- Job: the vacuum chamber of a robot's foam gripper. It holds the cell valves, and the load hangs from it.
- Datum: centre of the underside, z up.
- Below: a pad plate, 300 × 350, R15. Ten M6 thumb screws hold it at (±140, 0), (±140, ±133) and (±75, ±165). Its 8.7 mm standoffs rise 6 mm into this part.
- Inside: a valve stack, 264.8 × 314.8, R14, with its top at z = 14. Twelve M3 screws reach 8 mm above that, at x = 0, ±107 and y = ±40, ±120. Air must flow freely above the stack.
- On top: a flat-bottomed generator, 120 × 218. It has M6 threads at x = ±45, y = ±25, ±75, holes for 5 mm dowels at (45, −50) and (−45, 50), and suction windows 18 × 80 at (±19, −35).
- Two spare G3/8 ports at (90, −120) and (−90, 120).
- Loads: 75 kPa of vacuum; 160 kg at 1.3 g, 2,040 N.
- 120 a year, dusty halls.

One airtight block avoids seams, so I mill it from 6061-T6 and anodise it. Its 27 mm are 14 for the valve stack, 5 of air space and an 8 mm deck.

Taken as a strip across the 250 mm chamber, the deck sees 0.075 × 250² / 8 = 586 N·mm per mm. Where the O-ring groove leaves 6.1 mm, that is about 95 MPa, against a yield of about 240.

Twelve 12 mm posts back the valve stack and take its M3 screws. An 8 mm ledge round the chamber has a groove 2.1 deep, which squeezes a 3 mm sponge cord by 30%.

The generator's O-ring groove runs outside its eight screws and both dowels, so none of these holes needs a seal of its own. It is 1.9 deep for a 2.5 mm ring.

The thumb-screw holes open into 9.4 mm bores, 8.5 deep, which clear the pad's standoffs.

The part in CadQuery (millimetres):

```python
"""Chamber body."""

import cadquery as cq

M3 = (3, 0.5, 2.5)
G38 = (16.66, 1.337, 15.25)
CLEAR_M6 = 6.6
LEAD_IN = 0.5
POINT = 0.3  # height of a 118 degree drill's point, by its diameter
PAD_W, PAD_L, PAD_R = 300, 350, 15
KNOB_EDGE, KNOB_SIDE_Y, KNOB_END_X = 10, 133, 75
KNOBS = [(s * (PAD_W / 2 - KNOB_EDGE), k * KNOB_SIDE_Y) for s in (-1, 1) for k in (-1, 0, 1)] + [(k * KNOB_END_X, s * (PAD_L / 2 - KNOB_EDGE)) for s in (-1, 1) for k in (-1, 1)]
STANDOFF_BORE = 9.4
STANDOFF_DEEP = 8.5
BODY_T, DECK_T = 27, 8
RECESS_W = 266
RECESS_L = 316
RECESS_R = 14
LEDGE = 8
CELL_GASKET_FITTED = 2
RETAINER_T = 2
CARRIER_T = 8
SPACER_H = RETAINER_T + CELL_GASKET_FITTED + CARRIER_T
RECESS_DEEP = CELL_GASKET_FITTED + SPACER_H
CHAMBER_DEEP = BODY_T - DECK_T
POST_D, POST_XS, POST_YS = 12, (-107, 0, 107), (-120, -40, 40, 120)  # the vacuum draws the carrier against them
POSTS = [(x, y) for y in POST_YS for x in POST_XS]
POST_THREAD, POST_DRILL = 9, 10.5  # M3, for the carrier screws
CORD_GROOVE_W = 4
CORD_GROOVE_DEEP = 2.1
DECK_RING_W, DECK_RING_L, DECK_RING_R = 108, 190, 14  # O-ring under the generator
DECK_GROOVE_W = 3.3
DECK_GROOVE_DEEP = 1.9
SUCTION_X, SUCTION_Y, SUCTION_W, SUCTION_L = 19, -35, 18, 80  # windows from chamber to generator
SUCTIONS = [(s * SUCTION_X, SUCTION_Y) for s in (-1, 1)]
SPARE_PORTS = [(90, -120), (-90, 120)]
SIDE_VOID_X = 45
SCREW_ROWS = (-75, -25, 25, 75)
GEN_SCREWS = [(s * SIDE_VOID_X, y) for s in (-1, 1) for y in SCREW_ROWS]  # from inside the chamber
DOWEL_D = 5
DOWEL_TIGHT = 0.02
DOWEL_Y = 50
DOWELS = [(SIDE_VOID_X, -DOWEL_Y), (-SIDE_VOID_X, DOWEL_Y)]


def block(w, h, r, z, height):
    """A rounded rectangle, raised from z."""
    return cq.Workplane("XY", origin=(0, 0, z)).rect(w, h).extrude(height).edges("|Z").fillet(r)


def tapped(size, depth, drill):
    """A blind tapped hole with its drill's point, going up from the origin."""
    return (
        cq.Workplane("XZ")
        .polyline([
            (0, 0),
            (size[0] / 2, 0),
            (size[0] / 2, depth),
            (size[2] / 2, depth),
            (size[2] / 2, drill),
            (0, drill + POINT * size[2]),
        ])
        .close()
        .revolve(360, (0, 0, 0), (0, 1, 0))
    )


def band(w, h, r, width, z, height):
    """A groove that runs round a rounded rectangle."""
    outer = block(w + width, h + width, r + width / 2, z, height)
    return outer.cut(block(w - width, h - width, r - width / 2, z, height))


CORD_W, CORD_L, CORD_R = RECESS_W - LEDGE, RECESS_L - LEDGE, RECESS_R - LEDGE / 2
CHAMBER_W, CHAMBER_L, CHAMBER_R = RECESS_W - 2 * LEDGE, RECESS_L - 2 * LEDGE, RECESS_R - LEDGE

top = cq.Workplane("XY", origin=(0, 0, BODY_T))
bottom = cq.Workplane(cq.Plane(origin=(0, 0, 0), xDir=(1, 0, 0), normal=(0, 0, -1)))

# recess, with a lead-in at its mouth
body = block(PAD_W, PAD_L, PAD_R, 0, BODY_T).cut(block(RECESS_W, RECESS_L, RECESS_R, 0, RECESS_DEEP))
mouth = cq.selectors.BoxSelector(
    (-RECESS_W / 2 - 1, -RECESS_L / 2 - 1, -1),
    (RECESS_W / 2 + 1, RECESS_L / 2 + 1, 1),
    boundingbox=True,
)
body = body.faces("<Z").edges(mouth).chamfer(LEAD_IN)

# chamber, with its posts left standing
ledge = cq.Workplane("XY", origin=(0, 0, RECESS_DEEP))
posts = ledge.pushPoints(POSTS).circle(POST_D / 2).extrude(CHAMBER_DEEP - RECESS_DEEP)
chamber = block(CHAMBER_W, CHAMBER_L, CHAMBER_R, RECESS_DEEP, CHAMBER_DEEP - RECESS_DEEP).cut(posts)
body = body.cut(chamber)

post_hole = tapped(M3, POST_THREAD, POST_DRILL).val()
post_holes = (
    cq.Workplane("XY", origin=(0, 0, RECESS_DEEP))
    .pushPoints(POSTS)
    .eachpoint(lambda loc: post_hole.moved(loc), True)
)
body = body.cut(post_holes)

# seal grooves
body = body.cut(band(CORD_W, CORD_L, CORD_R, CORD_GROOVE_W, RECESS_DEEP, CORD_GROOVE_DEEP))
body = body.cut(
    band(DECK_RING_W, DECK_RING_L, DECK_RING_R, DECK_GROOVE_W, BODY_T - DECK_GROOVE_DEEP, DECK_GROOVE_DEEP)
)

# openings through the deck
body = (
    body.copyWorkplane(top)
    .pushPoints(SUCTIONS)
    .slot2D(SUCTION_L, SUCTION_W, 90)
    .pushPoints(GEN_SCREWS)
    .circle(CLEAR_M6 / 2)
    .pushPoints(SPARE_PORTS)
    .circle(G38[0] / 2)
    .cutBlind(-DECK_T)
)
dowel_bore = DOWEL_D - DOWEL_TIGHT
body = (
    body.copyWorkplane(top)
    .pushPoints(DOWELS)
    .cskHole(dowel_bore, dowel_bore + 2 * LEAD_IN, 90, depth=DECK_T)
)

# knob holes, bored from below for the standoffs
body = body.copyWorkplane(bottom).pushPoints(KNOBS).hole(CLEAR_M6, BODY_T)
body = (
    body.copyWorkplane(bottom)
    .pushPoints(KNOBS)
    .cskHole(STANDOFF_BORE, STANDOFF_BORE + 2 * LEAD_IN, 90, depth=STANDOFF_DEEP)
)

result = body
```
